The fuel tank of an engine pump is made in two halves, and this is the lower one. Depths are from the seam; sideways sizes are from the tank's middle.
- Meets the upper half all round: 206 x 204 mm inside, 50 mm corners, with a flat rim 9 mm wide.
- Holds at least 1.8 L.
- The engine below reaches up to 66 mm under the seam, at a plate between the straps. Behind that plate its top lies at least 70 mm down and ends 73 mm behind the middle; beyond that there is room for the fuel connection. From 83 mm right of the middle, its top rises at 45 degrees.
- Two straps run across beneath it, 36 mm in front of and behind the middle, and carry the full tank: about 4 kg, shaken at up to 10 g.
- Fuel leaves toward the rear through an M10 connection, which stands 27 mm out with its hose nipple.
- Petrol inside, weather and engine heat outside; no leaks.
- 20,000 a year.

Hot engine below, petrol inside and a long seam to close: that points to drawing-quality steel, DC01, 0.8 mm thick. It is drawn, trimmed and pierced, seam welded to the upper half, leak tested and only then painted.

The wall goes down 45 mm with a 10 degree lean. A shallow slope then drops 18 mm more to a flat floor. With the sheet, that is 63.8 mm deep, 2 mm clear of the engine, and it holds about 2 L. Edge radii of 14 and 20 mm let the sheet draw without tearing. Flat faces across the belly give the straps full contact.

A fuel connection 27 mm long can't hang under the floor, so its 10 mm hole is in the rear slope and points back and down. The price is a little fuel below the hole, about 0.14 L, that never reaches the engine.

CAD program (CadQuery, mm):

```python
"""Tank bottom, drawn upside down: z = 0 is the seam, z runs toward the floor and -y toward the rear."""

from math import cos, radians, sin, tan
import cadquery as cq

PUNCH_BASE, DIE_R, RIM_W, SHELL_T = 10, 3, 9, 0.8
TANK_PLAN = (206, 204, 50)
TANK_BOTTOM = ((45, 10, 14), (18, 62, 20))
DRAW_OFF_AT = (45, 22)
JOINT_D = 10


def lean(length, angle):
    return abs(length) * tan(radians(angle))


(WALL_RISE, WALL_SLOPE, WALL_BEND), (FLOOR_RISE, FLOOR_SLOPE, FLOOR_BEND) = TANK_BOTTOM
KNUCKLE_Y = TANK_PLAN[1] / 2 - lean(WALL_RISE, WALL_SLOPE)


def oblong(length, width, radius, inset=0):
    return (
        cq.Sketch()
        .rect(length - 2 * inset, width - 2 * inset)
        .vertices()
        .fillet(radius - inset)
    )


def edges_at(z):
    """The edges at height z, inside the outer edge of the rim."""
    x, y = TANK_PLAN[0] / 2 + 1, TANK_PLAN[1] / 2 + 1
    return cq.selectors.BoxSelector((-x, -y, z - 0.1), (x, y, z + 0.1), boundingbox=True)


def box_punch():
    """The inside of the pressing: a rounded box with a sloping roof, on its flat rim."""
    wall = cq.Workplane("XY").placeSketch(oblong(*TANK_PLAN)).extrude(WALL_RISE, taper=WALL_SLOPE)
    roof = (
        cq.Workplane("XY", origin=(0, 0, WALL_RISE))
        .placeSketch(oblong(*TANK_PLAN, lean(WALL_RISE, WALL_SLOPE)))
        .extrude(FLOOR_RISE, taper=FLOOR_SLOPE)
    )
    return (
        cq.Workplane("XY")
        .placeSketch(oblong(*TANK_PLAN, -RIM_W))
        .extrude(-PUNCH_BASE)
        .union(wall)
        .union(roof)
        .edges(edges_at(WALL_RISE))
        .fillet(WALL_BEND)
        .edges(edges_at(WALL_RISE + FLOOR_RISE))
        .fillet(FLOOR_BEND)
        .edges(edges_at(0))
        .fillet(DIE_R)
    )


def skin(form, thickness):
    """An even wall over a punch, trimmed to the outline of its rim."""
    trim = (
        cq.Workplane("XY")
        .placeSketch(oblong(*TANK_PLAN, -RIM_W))
        .extrude(WALL_RISE + FLOOR_RISE + PUNCH_BASE)
    )
    return form.solids().faces("<Z").shell(thickness).intersect(trim)


draw_off = cq.Plane(
    origin=(DRAW_OFF_AT[0], -KNUCKLE_Y, WALL_RISE),
    xDir=(1, 0, 0),
    normal=(0, -sin(radians(90 - FLOOR_SLOPE)), cos(radians(90 - FLOOR_SLOPE))),
)
hole = (
    cq.Workplane(draw_off)
    .workplane(offset=SHELL_T)
    .center(0, DRAW_OFF_AT[1])
    .circle(JOINT_D / 2)
    .extrude(-2)
)

result = skin(box_punch(), SHELL_T).cut(hole)
```
